Yearly need: 50,000. The hood roofs the front of a toy rover, ties its two side stacks together and closes into a nose, from which a decorative wheel hangs (about 0.4 N).

Datum: centre of the roof at mid-sheet, −X forward along the roof, which climbs at about 56°, and Z square to it. Connectors, as position in mm and key direction:

- Sides: (30.2, ±24.3, −18.4); key (0.85, ±0.27, −0.46); normal (−0.17, ±0.96, 0.24).
- Nose, lapped: (−12.5, 0.7, −21.9), key (0.16, −0.97, −0.20); and (−10.6, 0.5, −19.6), key (0.24, 0.96, −0.13). Both are square to the line between them.

Each connector needs a hexagonal hole, 10 mm across flats, R2 corners, one on the key. Flanges are 17 mm across flats and grip in a 0.45 mm gap. Each must stay on under 90 N. The piece packs flat within 170 mm, and a child bends it.

The hood has to enclose a space yet travel flat, so it is one blank of 0.5 mm PP synthetic paper, die-cut to 86 × 105 mm, with four lobes 30 mm across.

A ridge 28 mm long, from front to back, forms the roof. Both sides turn down by 76° along lines 10° off its middle line, so the roof narrows towards the nose. The front arms then bend again, by 91.5° and 97.4°, until their lobes lap 3.0 mm apart. The arm that laps over the other is set 1.0 mm further out, because it has further to go.

The holes are turned to suit their keys, so the lapped teeth mesh 150° apart, which is ten clicks of 15°.

The narrowest neck is 16.9 mm: 90/(16.9 × 0.5) = 10.7 MPa under the pull. The smallest bend radius is 5 mm, a skin strain of 5 %.

CAD program (build123d, mm):

```python
"""Hood."""

import functools
import math
from typing import NamedTuple
from build123d import *

SHEET = 0.5
KEY = 10.0
KEY_CORNER = 2.0
JOURNAL_D = 8.0
JOURNAL_PLAY = 0.25
LEAD_IN = 0.3
RIM_D, RIM_W, RIM_WALL = 44.0, 8.0, 2.0
BEAD_H, BEAD_W = 0.35, 0.9
BOSS_D, BOSS_W, BOSS_WALL, WEB = 22.0, 7.0, 1.8, 3.0
SPOKES, SPOKE_T, SPOKE_FLANK = 8, 3.6, 25
WINDOW_TIP, WINDOW_W, WINDOW_BOW, WINDOW_CORNER = 11.6, 9.8, 16.0, 0.6
DRAFT = 1.0
LOBE, WAIST, SLOT_W = 15.0, 14.0, 3.0  # slots and their webs are as wide as a steel rule needs
PITCH, LONG_PITCH, LEG_PITCH, STAY_PITCH, YOKE_PITCH = 58.0, 78.0, 47.0, 52.5, 40.0
SIDE_CRANK, SIDE_DROOP, SIDE_KEY, STAY_KEY = 11.0, 5.0, 7.0, 5.7  # a key is the angle of a seat, at which its teeth mesh with its neighbour's
BRACE_PITCH, BRACE_KEY = 68.0, 3.0
HOOD_X, HOOD_Y, HOOD_LAP, HOOD_RIDGE, HOOD_NOTCH, HOOD_KEYS = 28.0, 37.0, 1.0, 28.0, 21.0, (38.3, 140.6)
SHIELD_TAIL, SHIELD_SIDE, SHIELD_KEY = 52.0, 38.7, 80.0
SHIELD_EDGES = (32, 21, -14), (83, 0, 100)  # the webs between these and the slots keep a pulled lobe, with its magnet, on the sheet
SHIELD_SLOTS = (2, 15, 24), (1, 21.2, 24), (-6.5, 27.4, 5.5), (6.5, 27.4, 5.5)
SCREEN_NOSE, SCREEN_SIDE = 69.0, 34.6
SCREEN_NOTCHES = (33, 22, -15), (-24, 16.5, -15)
SCREEN_SLOTS = (10, 3.5, 22), (8.5, 10.5, 21), (-2, 20, 5.5), (9, 20, 5.5)
FORK_STEM, FORK_ARM, FORK_KEY = 25.0, (-9.5, 43.5), 60.0
FORK_NOTCHES = (6, 18.5, -8.5), (-22, 0, -9)  # they leave each arm a neck no narrower than a waist
MOUNT_PITCH = 19.0  # it carries the thruster below the nose
MOUNT_LOBE = 18.0  # behind the thruster: too wide for the small-parts cylinder of EN 71-1
BAND_SIDE, BAND_ENDS = 40.0, ((5, 0, 16), (-16, 0, 14))
BAND_SLOTS = (-5, 3.5, 34), (-4, 10.5, 28)
FLAMES = {  # each starts from its lobe
    "Claw flame": [(14.5, 26.5, -15), (-39.5, 13.5, 39.5), (-28, 47.5, 4), (-25.5, 27.5, -4.5), (-39.5, 21.5, 2.5),
                   (-40.5, 11.5, -4), (-64.5, 10.5, 3.5), (-30, 34, 44), (-16.5, -25.5, -15)],
    "Fan flame": [(14.5, 26.5, -15), (-39, 13, 39), (-24.5, 45.5, 3.5), (-21, 32, -1.5), (-35.5, 30, 3), (-34.5, 20.5, -1.5),
                  (-55.5, 15.5, 3), (-44, 3.5, -1.5), (-46, -3, 2.5), (-22, 39.5, 49.5), (-15.5, -26, -15)],
    "Long flame": [(23.5, 23, -15), (-148.5, 3, 157), (-22.5, 91, 3.5), (-17.5, 44, -1.5), (-26.5, 44.5, 2), (-22, 19.5, -1.5),
                   (-37, 19, 4), (-20.5, 16.5, 20.5), (-22, -11, -7)],
    "Short flame": [(1, 30.5, -15), (-26.5, 41.5, 5), (-25, 9, -6), (-35, -18, 3), (-25.5, -21.5, -1.5), (-21, -27.5, 4)],
    "Spur flame": [(-38, -9, 39.5), (-47.5, 27, 3.5), (-34, 13.5, -2.5), (-50, 5, 2.5), (-42, -2, -1.5), (-75, 6, 2), (-12.5, 83.5, 99)],
}
TUBE_BEND = (90, 3, -90, 11)
REAR_YOKE_BEND = (0, 19, -90, 6.5)
LOOP_BENDS = (0, 28, 49, 10.1), (0, 45.5, 115, 7.5)
BAND_BENDS = (90, 10.5, -180, 6), (-90, 13, -180, 4.5)
SCREEN_NOSE_BENDS, SCREEN_SIDE_BEND = ((0, 22.7, -82, 7), (0, 38.5, 121.7, 6.5)), (103.2, 6.5, -59, 9.7)
STRUT_BENDS = (-58.1, 9.4, -35.2, 9.3), (14.8, 42.8, 11.7, 12.5)
RIGHT_RAIL_BENDS = (130, 10.5, -65, 9), (193.3, 35.5, 23.5, 17.5)
LEFT_RAIL_BENDS = (136, 15, -56, 6), (218.5, 25, 26, 7.5)
AXLE_BEND, AXLE_LAPS = (45, 12.5, -90, 13), ((135, 13.1, 178.6, 4.5), (315, 10.9, 181.5, 6.3))
SHIELD_TAIL_BEND, SHIELD_SIDE_BEND = (0, 19.1, -29.5, 11.5), (101, 13.7, -76.9, 10.5)
HOOD_SIDE_BEND, HOOD_LAPS = (100, 9.2, -76.1, 6.3), ((138.3, 26.8, -91.5, 5.5), (-139.9, 25.2, -97.4, 5))
LEG_BEND = (19.6, 18.1, -17, 40)
LEFT_STAY_BEND, RIGHT_STAY_BEND = (34.1, 9.1, -84, 16.2), (-34.2, 13.3, -83.9, 8.1)
FRONT_YOKE_BEND = (0, 18, -90, 7.5)
BRACE_BENDS = (-12.7, 11.3, -27, 9.6), (-5.4, 41.5, 76.6, 5.9)  # it passes under the front yoke, clear of the thruster
MOUNT_BEND = (0, 8.7, -8, 12)
CONE_STEM_BEND = (0, 5.4, 80.9, 6.7)
CONE_LAPS = ((109.8, 7.9, -75.3, 7.4), (115.4, 20.8, -98.8, 6.9)), ((-108.8, 8.6, -106.6, 6.5), (-117.1, 22.8, -74.6, 6.7))


def toward(angle, length=1.0):
    return Vector(length * math.cos(math.radians(angle)), length * math.sin(math.radians(angle)))


def hexagon(across):
    with BuildSketch() as key:
        RegularPolygon(across / 2, 6, major_radius=False)
        fillet(key.vertices(), KEY_CORNER)
    return key.sketch


def make_rim():
    """Alike on both sides of z = 0."""
    bore, lean = (JOURNAL_D + JOURNAL_PLAY) / 2, math.tan(math.radians(DRAFT))
    inside, edge, boss, end = RIM_D / 2 - RIM_WALL, RIM_W / 2, BOSS_D / 2, BOSS_W / 2
    with BuildSketch() as window:
        with BuildLine():
            tip, left, right = (WINDOW_TIP, 0), (inside, WINDOW_W / 2), (inside, -WINDOW_W / 2)
            RadiusArc(tip, left, WINDOW_BOW)
            Line(left, right)
            RadiusArc(right, tip, WINDOW_BOW)
        make_face()
        Circle(inside - 0.1, mode=Mode.INTERSECT)
        fillet(window.vertices().group_by(Axis.X)[-1], WINDOW_CORNER)
        fillet(window.vertices().sort_by(Axis.X)[0], WINDOW_CORNER)
    with BuildPart() as openings:
        with BuildSketch():
            add(window.sketch)
        extrude(amount=edge, dir=(0, 0, 1), taper=-SPOKE_FLANK)
        mirror(about=Plane.XY)
    with BuildPart() as rim:
        Cylinder(inside + 0.5, SPOKE_T)
        with PolarLocations(0, SPOKES):
            add(openings.part, mode=Mode.SUBTRACT)
        with BuildSketch(Plane.XZ) as section:
            Polygon((inside, 0), (RIM_D / 2 + BEAD_H, 0), (RIM_D / 2 + BEAD_H, BEAD_W / 2 - BEAD_H), (RIM_D / 2, BEAD_W / 2),
                    (RIM_D / 2 - lean * edge, edge), (inside + 0.2, edge), align=None)
            fillet(section.vertices().group_by(Axis.Y)[-1], 0.5)
            Polygon((0, 0), (boss + 0.3, 0), (boss, end), (0, end), align=None)
            fillet(section.vertices().filter_by(lambda v: abs(v.X - boss) < 1e-6), 0.8)
            mirror(about=Plane.XZ)
        revolve(axis=Axis.Z)
        with BuildSketch(Plane.XZ):  # the bearing's bore, and the coring under the hub and its cap
            Polygon((0, 0), (bore, 0), (bore, end - LEAD_IN), (bore + LEAD_IN, end), (0, end), align=None)
            Polygon((bore + BOSS_WALL, end), (bore + BOSS_WALL + 0.2, WEB / 2), (boss - BOSS_WALL - 0.2, WEB / 2), (boss - BOSS_WALL, end), align=None)
            mirror(about=Plane.XZ)
        revolve(axis=Axis.Z, mode=Mode.SUBTRACT)
    return rim.part


class Blank(NamedTuple):
    rounds: list
    seats: list
    slots: list = ()


def mirrored(things):
    """Circles or slots on the other side of the X axis, in the order that an outline meets them."""
    return [(x, -y, size) for x, y, size in reversed(things) if y]


def turned_over(blank):
    return Blank([(x, -y, r) for x, y, r in reversed(blank.rounds)], [(x, -y, -angle) for x, y, angle in blank.seats])


def arm_rounds(pitch, angle=0):
    """A waist, a lobe and a waist, out from a lobe at the origin."""
    hollow = ((pitch / 2) ** 2 + (WAIST / 2) ** 2 - LOBE**2) / (2 * LOBE - WAIST)
    middle, aside = toward(angle, pitch / 2), toward(angle + 90, WAIST / 2 + hollow)
    return [(p.X, p.Y, r) for p, r in ((middle - aside, -hollow), (middle * 2, LOBE), (middle + aside, -hollow))]


def notch(a, b):
    """The half-round hollow between two lobes."""
    return (a[0] + b[0]) / 2, (a[1] + b[1]) / 2, LOBE - math.dist(a[:2], b[:2]) / 2


def strip_blank(pitch, key=0):
    return Blank([(0, 0, LOBE), *arm_rounds(pitch)], [(0, 0, 180), (pitch, 0, key)])


def stay_blank():
    return strip_blank(STAY_PITCH)._replace(seats=[(0, 0, 180 - STAY_KEY), (STAY_PITCH, 0, STAY_KEY)])


def side_blank():
    rail = 180 - SIDE_CRANK
    foot, end = toward(-SIDE_DROOP, PITCH), toward(rail, PITCH)
    rounds = [(0, 0, LOBE), *arm_rounds(PITCH, -SIDE_DROOP), (0, 0, LOBE), *arm_rounds(PITCH, rail)]
    return Blank(rounds, [(0, 0, 0), (foot.X, foot.Y, -SIDE_DROOP), (end.X, end.Y, rail + SIDE_KEY)])


def yoke_blank():
    rounds = [(0, 0, LOBE), *arm_rounds(YOKE_PITCH), (0, 0, LOBE), *arm_rounds(YOKE_PITCH, 180)]
    return Blank(rounds, [(0, 0, 0), (YOKE_PITCH, 0, 0), (-YOKE_PITCH, 0, 180)])


def cross_blank():
    a = PITCH / 2
    seats = [(a, a, 45), (-a, a, 135), (-a, -a, 225), (a, -a, 315)]
    return Blank([c for k in range(4) for c in ((*seats[k][:2], LOBE), notch(seats[k], seats[k - 3]))], seats)


def hood_blank():
    """One front arm is longer, since it laps over the other."""
    rear, front = HOOD_KEYS
    seats = [(HOOD_X, HOOD_Y, rear), (-HOOD_X, HOOD_Y + HOOD_LAP, front), (-HOOD_X, -HOOD_Y, -front), (HOOD_X, -HOOD_Y, -rear)]
    end = HOOD_RIDGE / 2 + HOOD_NOTCH
    hollows = notch(*seats[:2]), (-end, 0, -HOOD_NOTCH), notch(*seats[2:]), (end, 0, -HOOD_NOTCH)
    return Blank([c for seat, hollow in zip(seats, hollows) for c in ((*seat[:2], LOBE), hollow)], seats)


def star_blank(stem, arm, key, notches, slots=()):
    """Three lobes: one on the X axis and one to each side."""
    half = [(stem, 0, LOBE), notches[0], (*arm, LOBE), notches[1]]
    return Blank(half + mirrored(half), [(stem, 0, 0), (*arm, key), (arm[0], -arm[1], -key)], [*slots, *mirrored(slots)])


def mount_blank():
    return Blank([(0, 0, LOBE), (MOUNT_PITCH, 0, MOUNT_LOBE)], [(0, 0, 180), (MOUNT_PITCH, 0, 0)])


def band_blank():
    front, back = BAND_ENDS
    return Blank([front, (0, BAND_SIDE, LOBE), back, (0, -BAND_SIDE, LOBE)], [(0, BAND_SIDE, 90), (0, -BAND_SIDE, -90)], [*BAND_SLOTS, *mirrored(BAND_SLOTS)])


def belt(rounds):
    """For each circle of an outline: its centre, its radius, the angle at which the belt meets it, and the angle that it wraps."""
    leaves = []
    for (x0, y0, r0), (x1, y1, r1) in zip(rounds, rounds[1:] + rounds[:1]):
        lean = max(-1, min(1, round((r0 - r1) / math.hypot(x1 - x0, y1 - y0), 9)))
        leaves.append(math.degrees(math.atan2(y1 - y0, x1 - x0) - math.acos(lean)))
    return [(Vector(x, y), r, leaves[k - 1], (leaves[k] - leaves[k - 1]) % math.copysign(360, r)) for k, (x, y, r) in enumerate(rounds)]


def flat(blank):
    arcs = [[centre + toward(start + share * wrap, r) for share in (0, 0.5, 1)] for centre, r, start, wrap in belt(blank.rounds)]
    key = hexagon(KEY)
    with BuildSketch() as sketch:
        with BuildLine():
            for before, arc in zip(arcs[-1:] + arcs, arcs):
                if (arc[0] - before[2]).length > 1e-6:
                    Line(before[2], arc[0])
                ThreePointArc(*arc)
        make_face()
        for x, y, angle in blank.seats:
            with Locations((x, y)):
                add(key, rotation=angle, mode=Mode.SUBTRACT)
        for x, y, length in blank.slots:
            with Locations((x, y)):
                SlotOverall(length, SLOT_W, mode=Mode.SUBTRACT)
    face = sketch.face()
    return face if face.normal_at().Z > 0 else -face


def flipped(bends, about=0):
    """The same bends mirrored about a line through the origin."""
    return tuple((2 * about - heading, *rest) for heading, *rest in bends)


def bend_width(bend):
    return math.radians(abs(bend[2])) * bend[3]


def bend_move(bend, share=1.0):
    """Carries what lies beyond that share of a bend from the flat to its place."""
    heading, start, angle, radius = bend
    axis = Rot(0, 0, heading) * Pos(start, 0, math.copysign(radius, angle))
    return axis * Rot(0, -angle * share, 0) * Pos(-bend_width(bend) * share, 0, 0) * axis.inverse()


def carried(bends):
    return functools.reduce(lambda place, bend: place * bend_move(bend), bends, Location())


def parted(face, heading, start):
    """The parts of a flat face before and beyond a line."""
    field = Rot(0, 0, heading) * Pos(start + 200, 0) * Face.make_rect(400, 400)
    return face.cut(field).faces(), [f for part in face.intersect(field) for f in part.faces()]


def facets(blank, arms):
    """The blank cut up along its bends: the faces that stay flat and those that lie in a bend, each with the bends that lead to it."""
    flats, zones = [(flat(blank), ())], []
    for (x, y, angle), bends in zip(blank.seats, arms):
        tip = Vector(x, y) + toward(angle, LOBE - 2)
        for k, bend in enumerate(bends):
            face, done = next(facet for facet in flats if facet[0].is_inside(tip))
            if len(done) == k:
                arm = next(f for f in parted(face, *bend[:2])[1] if f.is_inside(tip))
                zone, beyond = parted(arm, bend[0], bend[1] + bend_width(bend))
                flats.remove((face, done))
                flats += [(f, done) for f in face.cut(arm).faces()] + [(f, (*done, bend)) for f in beyond]
                zones += [(f, (*done, bend)) for f in zone]
    return flats, zones


def wrapped(face, bend):
    """The sheet of a flat face that lies in a bend, laid round the bend's cylinder."""
    heading, start, angle, radius = bend

    def lay(point):
        share = (point.dot(toward(heading)) - start) / bend_width(bend)
        return (bend_move(bend, share) * Pos(point.X, point.Y, -SHEET / 2)).position

    def rim(wire):
        edges = []
        for edge in wire.edges():
            if edge.geom_type == GeomType.LINE and abs((edge % 0).dot(toward(heading))) < 1e-6:
                edges.append(Edge.make_line(lay(edge @ 0), lay(edge @ 1)))
            else:
                steps = 8 + int(2 * edge.length)
                edges.append(Edge.make_spline([lay(edge @ (k / steps)) for k in range(steps + 1)]))
        return Wire(edges)

    arc = Edge.make_three_point_arc(*[lay(toward(heading, start + f * bend_width(bend)) + toward(heading + 90, -100)) for f in (-0.1, 0.5, 1.1)])
    drum = Face.extrude(arc, toward(heading + 90, 200))
    laid = drum.cut(drum.make_holes([rim(face.outer_wire())])).face()
    if face.inner_wires():
        laid = laid.make_holes([rim(wire) for wire in face.inner_wires()])
    up = bend_move(bend, 0.5).z_axis.direction
    return Solid.thicken(laid, math.copysign(SHEET, drum.normal_at(arc @ 0.5).dot(up)))


SHEETS = {
    "Tube cross": (cross_blank(), [[TUBE_BEND]] * 2 + [flipped([TUBE_BEND])] * 2),
    "Rear yoke": (yoke_blank(), [[], [REAR_YOKE_BEND], flipped([REAR_YOKE_BEND], 90)]),
    "Tail loop": (strip_blank(LONG_PITCH), [[], LOOP_BENDS]),
    "Tail band": (band_blank(), [BAND_BENDS[:1], BAND_BENDS[1:]]),
    "Screen": (star_blank(SCREEN_NOSE, (0, SCREEN_SIDE), 90, SCREEN_NOTCHES, SCREEN_SLOTS), [SCREEN_NOSE_BENDS, [SCREEN_SIDE_BEND], flipped([SCREEN_SIDE_BEND])]),
    "Right side": (side_blank(), [[], STRUT_BENDS, RIGHT_RAIL_BENDS]),
    "Left side": (turned_over(side_blank()), [[], flipped(STRUT_BENDS), flipped(LEFT_RAIL_BENDS)]),
    "Axle cross": (cross_blank(), [[AXLE_BEND], AXLE_LAPS[:1], flipped([AXLE_BEND], 135), AXLE_LAPS[1:]]),
    "Shield": (star_blank(SHIELD_TAIL, (0, SHIELD_SIDE), SHIELD_KEY, SHIELD_EDGES, SHIELD_SLOTS), [[SHIELD_TAIL_BEND], [SHIELD_SIDE_BEND], flipped([SHIELD_SIDE_BEND])]),
    "Hood": (hood_blank(), [[HOOD_SIDE_BEND], [HOOD_SIDE_BEND, HOOD_LAPS[0]], [*flipped([HOOD_SIDE_BEND]), HOOD_LAPS[1]], flipped([HOOD_SIDE_BEND])]),
    "Left leg": (strip_blank(LEG_PITCH), [[], [LEG_BEND]]),
    "Right leg": (strip_blank(LEG_PITCH), [[], flipped([LEG_BEND])]),
    "Left stay": (stay_blank(), [[], [LEFT_STAY_BEND]]),
    "Right stay": (turned_over(stay_blank()), [[], [RIGHT_STAY_BEND]]),
    "Front yoke": (yoke_blank(), [[], [FRONT_YOKE_BEND], flipped([FRONT_YOKE_BEND], 90)]),
    "Brace": (strip_blank(BRACE_PITCH, BRACE_KEY), [[], BRACE_BENDS]),
    "Thruster mount": (mount_blank(), [[], [MOUNT_BEND]]),
    "Nose cone": (star_blank(FORK_STEM, FORK_ARM, FORK_KEY, FORK_NOTCHES), [[CONE_STEM_BEND], *CONE_LAPS]),
    **{name: (Blank([(0, 0, LOBE), *rounds], [(0, 0, 0)]), [[]]) for name, rounds in FLAMES.items()},
}
SHEETS["Green fan flame"] = SHEETS["Fan flame"]
rim = make_rim()
name = "Hood"

flats, zones = facets(*SHEETS[name])
parts = [carried(bends) * Pos(0, 0, -SHEET / 2) * Solid.extrude(face, (0, 0, SHEET)) for face, bends in flats]
parts += [carried(bends[:-1]) * wrapped(face, bends[-1]) for face, bends in zones]
with BuildPart() as sheet:
    add(parts)

result = sheet.part
```
